This is the top of a lift that raises microplates from below, through a plate reader's carrier.

The carrier's opening is 110 × 64 mm, and the hollow under a plate is 120 × 78 mm; the part must pass the first and fit the second with a few millimetres to spare. It lies on a bar 76 mm long and 30 mm wide, centred, with two M3 threads 18 mm either side of the middle along its length. Lift links swing beside the bar and come within 0.5 mm of its top plane, so nothing may hang below that. A 1.5 mm rubber pad is glued over the whole upper face.

A full stack bears on it with up to 50 N, possibly at one edge. Ethanol wipes; 200 a year.

A flat plate of 92 × 56 mm leaves at least 4 mm a side in the carrier's opening and at least 11 mm inside the plate's hollow. The corners are rounded to 2 mm.

Because the links pass just under it, stiffening folds are out, and the thickness alone must do the work. The long edges overhang the bar by 13 mm. With 50 N at one edge, 650 N mm over a 92 mm length of 3 mm sheet is about 5 MPa, so 3 mm is plenty.

The same 3 mm takes the countersink of an M3 screw in full, so both heads lie flush and the pad is glued to an even face. Aluminium 5052 sheet is cut by laser and the two holes are drilled and countersunk. It is then tumbled, so that no burr can catch a plate, and left bare.

CAD program (build123d, mm):

```python
"""Table."""

from build123d import *

TABLE = (92, 56, 3)
TABLE_SCREWS = [(-18, 0), (18, 0)]
FACING = {"+z": Rot(0, 0, 0), "-z": Rot(180, 0, 0), "-y": Rot(90, 0, 0), "+y": Rot(-90, 0, 0), "+x": Rot(0, 90, 0), "-x": Rot(0, -90, 0)}
CUT = Mode.SUBTRACT


def spots(points, level=0, out="+z"):
    """Places on the face that looks toward `out` at that level; the points give the other two axes."""
    k = "xyz".index(out[1])
    return [Pos(*p[:k], level, *p[k:]) * FACING[out] for p in points]


def drill(places, d, depth):
    with Locations(*places):
        Cylinder(d / 2, depth, align=(Align.CENTER, Align.CENTER, Align.MAX), mode=CUT)


def sink(places, d, depth):
    """A clearance hole, countersunk for ISO 10642."""
    drill(places, {3: 3.4, 4: 4.5, 5: 5.5}[d], depth)
    with Locations(*places):
        Cone(0, 1.12 * d, 1.12 * d, align=(Align.CENTER, Align.CENTER, Align.MAX), mode=CUT)


with BuildPart() as table:
    with BuildSketch():
        RectangleRounded(*TABLE[:2], 2)
    extrude(amount=TABLE[2])
    sink(spots(TABLE_SCREWS, TABLE[2]), 3, TABLE[2])

result = table.part
```
